A robot's head is a plastic shell with a flat floor, 3 mm thick, that is screwed down onto a metal plate at the top of the mast. A part is needed inside the head to keep those screws from crushing the plastic, and to hold the rubber grommets for the leads. From the neck's axis there are four M5 threads at (±42, ±42) mm, and two 32 mm openings in the floor at (±34, 0). The grommets fit a 25 mm hole in sheet of about 2 mm. Inside, the floor is flat over 130 mm across and 114 fore and aft, with corners rounded by 20 mm. A 200 N load straight down on a button behind the head, 162 mm from the neck's axis, brings 32 N m to the neck. Ten a year.

An M5 screw tightened to 1 kN presses on a ring of only 33 mm² under its head. That is 30 MPa, which ABS won't hold for years in the warmth. One plate under all four heads spreads the force over the floor.

It is 128 by 110 mm with 22 mm corners, nearly the whole flat, and is laser-cut from 2.28 mm aluminium, which suits the grommets' groove. A single plate rather than four washers also ties the screws together: the 32 N m pulls on two of them with about 190 N each, and the plate carries that into the floor between them.

The 25 mm holes stand over the floor's 32 mm openings, so the grommets seal on metal and their 31 mm flanges clear the plastic. Four 5.5 mm holes pass the screws.

The model, in build123d:

```python
"""Neck clamp. Spreads the neck screws' force over the head's floor."""

from build123d import *

BRACKET = 2.28
CLEAR = {2: 2.4, 3: 3.4, 4: 4.5, 5: 5.5}  # ISO 273 medium
NECK_CLAMP = (128, 110, 22)
NECK_SCREWS = [(x, y) for x in (-42, 42) for y in (-42, 42)]
NECK_WAYS = [(-34, 0), (34, 0)]
NECK_GROMMET = (25, 31, 2)  # hole in the clamp, flange and its thickness


def holes(points, d, z=0):
    with Locations(*[(x, y, z) for x, y in points]):
        Hole(d / 2)


with BuildPart() as clamp:
    with BuildSketch():
        RectangleRounded(*NECK_CLAMP)
    extrude(amount=BRACKET)
    holes(NECK_WAYS, NECK_GROMMET[0])
    holes(NECK_SCREWS, CLEAR[5])

result = clamp.part
```
